- Job: steadies a small unmanned helicopter in yaw, and touches the ground before the tail rotor does in a nose-high landing.
- Datum: the flat underside of the tail gear case, below the tail shaft. x points forward, y sideways.
- The case offers four M3 threads, 5 mm deep, at x = -11 and 56, y = ±16. Its face runs from x = -21 to 64 and is 42 mm wide between its chamfers.
- A control bracket occupies the face from x = -4 to 46, from 11 mm to starboard outward. A moving lever under it comes to 9 mm.
- The tail rotor's tips pass 202 mm below the face. Reach at least 230 mm down, but no more than 317, to stay 300 mm off the ground when parked.
- A thin shell surrounds the case. Its skin crosses the fin about 30 mm down, and its opening is cut to suit.
- Load: air at 30 m/s from the side, about 550 N/m², with constant vibration.
- Outdoors, in sun and rain. 30 a year.

The fin has to be light, stand in the sun and reach past the rotor tips. At 30 a year I print it in ASA, which bears weather, and need no mould.

It is 287 mm long, so it ends 85 mm below the tips. The chord shrinks from 158 mm at the root to 32 at the tip, with a symmetric section about 14 mm thick at the root. Square to the wind, a flat shape takes about 1.2 times the air's 550 N/m², so that area catches about 19 N, or 2.3 N m at the face.

Two feet, 10 mm wide and 4 thick, cross the root at the case's threads and pass either side of the bracket. Their screws stand 32 mm apart, so the load pulls about 71 N on one side, shared by two screws.

The first 11 mm are solid. Above that the blade is hollow to 13 mm from its tip, with walls of about 1.5 mm. It is printed standing on its root: the sweep leans the leading edge 40 degrees and the trailing edge 24, so neither needs support.

The model, in CadQuery:

```python
"""Lower fin, drawn upside down: z points down from the case's underside, x forward and y to starboard."""

import cadquery as cq

SIDES = (-1, 1)  # port, starboard
CLEAR = {3: 3.4, 4: 4.5, 5: 5.5, 6: 6.6, 8: 9}
BOOM_Z = 640
TAIL_X = -1640
CASE_HALF = 23
LOWER_FIN = [(BOOM_Z - CASE_HALF, -1508, 158, 12), (580, -1529, 146, 12), (338, -1734, 48, 7), (330, -1748, 32, 4)]
FIN_FEET, FIN_FOOT, FIN_WALL = (-11, 56), (16, 10, 4), 1.2  # foot: its screws from the keel, wide, thick
FIN_SCREWS = [(x, side * FIN_FOOT[0]) for x in FIN_FEET for side in SIDES]


def aerofoil(height, lead, chord, thickness, tail=0.8):
    """A symmetric section whose nose lies at x = lead at this height and whose blunt tail lies a chord behind."""
    stations = [(k / 10) ** 2 for k in range(11)]
    half = [
        (
            lead - chord * s,
            5 * thickness * (0.2969 * s ** 0.5 - 0.126 * s - 0.3516 * s ** 2 + 0.2843 * s ** 3 - 0.1036 * s ** 4)
            + s * tail / 2,
        )
        for s in stations
    ]
    points = [*((x, -y) for x, y in half[:0:-1]), *half]
    skin = cq.Edge.makeSpline([cq.Vector(x, y, height) for x, y in points], parameters=list(range(21)))
    return cq.Wire.assembleEdges([skin, cq.Edge.makeLine(skin.endPoint(), skin.startPoint())])


def fin(rows):
    """Its root stands on z = 0 with two feet across it, and it grows hollow along z; x is measured from the tail shaft."""
    root, (reach, wide, thick) = rows[0][0], FIN_FOOT
    hollow = [
        ([a + (b - a) * share for a, b in zip(*rows[k:k + 2])], deep, tail)
        for k, share, deep, tail in ((0, 0.3, 0.95, 3.4), (1, 0, 0.95, 3.4), (1, 0.98, 0.86, 0.8))
    ]
    outside = cq.Solid.makeLoft(
        [
            aerofoil(abs(z - root), lead - TAIL_X, chord, thickness, 6 if k < 2 else 1.6)
            for k, (z, lead, chord, thickness) in enumerate(rows)
        ],
        True,
    )
    inside = cq.Solid.makeLoft(
        [
            aerofoil(abs(z - root), lead - TAIL_X - 3, deep * chord, thickness - 2 * FIN_WALL, tail)
            for (z, lead, chord, thickness), deep, tail in hollow
        ],
        True,
    )
    feet = (
        cq.Workplane("XY")
        .pushPoints([(x, 0) for x in FIN_FEET])
        .slot2D(2 * reach + wide, wide, 90)
        .extrude(thick)
    )
    screws = cq.Workplane("XY").pushPoints(FIN_SCREWS).circle(CLEAR[3] / 2).extrude(thick)
    return cq.Workplane(obj=outside).cut(cq.Workplane(obj=inside)).union(feet).cut(screws)


result = fin(LOWER_FIN)
```
